When the head doors of our wire bonder are open, fingers must not reach the mains parts in the base. Close the left half of the opening round the head's frame.

Datum: the frame's rear face, on the centre plane, level with the housing's underside.

- The housing's opening runs 58 mm behind the frame and 62 mm left.
- The frame reaches 45 mm left. Its rear face has M4 threads 13 and 37 mm left, 13 mm down.
- Its side pocket, open to the left, starts 10 mm ahead and ends about 110 mm ahead. The pocket's floor is 22 mm right of centre. From 32 to 87 mm ahead it has a window, through which the guard's right half, fitted later, reaches to 14 mm right of centre and closes round the magnet housing.
- In it, on a shelf 31 mm down that ends 84 mm ahead, stand a 41 mm magnet housing (59 mm ahead, on centre) and a 16 mm dashpot (73 mm ahead, 33 mm left).
- A 4 mm cable rises 16 mm behind the frame, 21 mm left.

All these are in place first; the housing's rear part follows. 300 a year.

The guard has to go in round parts that already stand there, so it slides in from the left and its cut-outs are open to the right. They are 44 mm wide for the magnet housing, 17.2 mm for the dashpot and 6 mm for the cable.

It is black polyurethane cast in a mould, which suits this branched shape at 300 a year and doesn't conduct. The plate is 3 mm thick and lies 0.5 mm under the housing. It reaches 66 mm behind the frame and 70 mm left, 8 mm past the opening's edges, so no gap shows there. A tongue fills the frame's pocket to within 2 mm of its floor.

The open cut-outs leave some room beside the magnet housing. A skirt ahead of the dashpot therefore reaches down to 3 mm above the shelf and bars the way over the shelf's front edge.

A flange, 16.5 mm deep with a 3 mm fillet at its root, takes two M4 screws into the frame.

CAD program (CadQuery, mm):

```python
"""Left throat guard. The brief's datum lies at (-287, 0, 195); +x points ahead, +y to the right and +z up."""

import cadquery as cq

CLEAR = {2: 2.4, 3: 3.4, 4: 4.5, 5: 5.5, 6: 6.6, 8: 9}
WALL = 4
SEAM = 0.8
HOUSING_TOP = 199
FRAME_REAR = -287
FRAME_HALF = 45
ACTUATOR = (-228.3, 0, 164)
DASHPOT = (14.5, -33, 0)
THROAT_TOP, THROAT_T, THROAT_X, THROAT_HALF, TRUNK_X = HOUSING_TOP - WALL - 0.5, 3, (-353, -184), 70, -303
THROAT_SEATS = [(-y, 182) for y in (13, 37)]


def slot(x, y, length, width):
    """A cutter through the plate, its round ends centred on (x, y) and (x, y + length)."""
    return (
        cq.Workplane("XY", origin=(x, y + length / 2, low))
        .slot2D(length + width, width, 90)
        .extrude(THROAT_T)
    )


def flange(x, y0, y1, z0):
    """A wall hanging from the plate down to z0, with its lower corners rounded."""
    return (
        cq.Workplane("XY", origin=(x, y0, z0))
        .box(THROAT_T, y1 - y0, low - z0, centered=False)
        .edges("|X and <Z")
        .fillet(3)
    )


(rear, nose), low, middle, flank = THROAT_X, THROAT_TOP - THROAT_T, -SEAM / 2, -(FRAME_HALF + 1)
pot = ACTUATOR
dashpot = (ACTUATOR[0] + DASHPOT[0], ACTUATOR[1] + DASHPOT[1])
ways = ((TRUNK_X, -22, 6), (*dashpot, 17.2))

guard = (
    cq.Workplane("XY", origin=(0, 0, low))
    .polyline([
        (rear, middle),
        (FRAME_REAR, middle),
        (FRAME_REAR, flank),
        (-276, flank),
        (-276, 20),
        (nose, 20),
        (nose, -THROAT_HALF),
        (rear, -THROAT_HALF),
    ])
    .close()
    .extrude(THROAT_T)
)
for x, y, radius in (
    (-276, flank, 2),
    (-276, 20, 3),
    (nose, 20, 3),
    (nose, -THROAT_HALF, 5),
    (rear, -THROAT_HALF, 10),
):
    corner = cq.selectors.NearestToPointSelector((x, y, low + THROAT_T / 2))
    guard = guard.edges("|Z").edges(corner).fillet(radius)

guard = guard.union(flange(FRAME_REAR - THROAT_T, -FRAME_HALF, middle, 175))
guard = (
    guard.edges("|Y")
    .edges(cq.selectors.NearestToPointSelector((FRAME_REAR - THROAT_T, -FRAME_HALF / 2, low)))
    .fillet(3)
)

for x, y, width in ways:
    guard = guard.cut(slot(x, y, 70, width))
guard = guard.cut(
    cq.Workplane("YZ", origin=(FRAME_REAR, 0, 0))
    .pushPoints(THROAT_SEATS)
    .circle(CLEAR[4] / 2)
    .extrude(-THROAT_T)
)
guard = guard.cut(slot(pot[0], pot[1], THROAT_HALF, 44))
guard = guard.union(flange(dashpot[0] + 8.6, -40, 8, pot[2] + 3))

result = guard
```
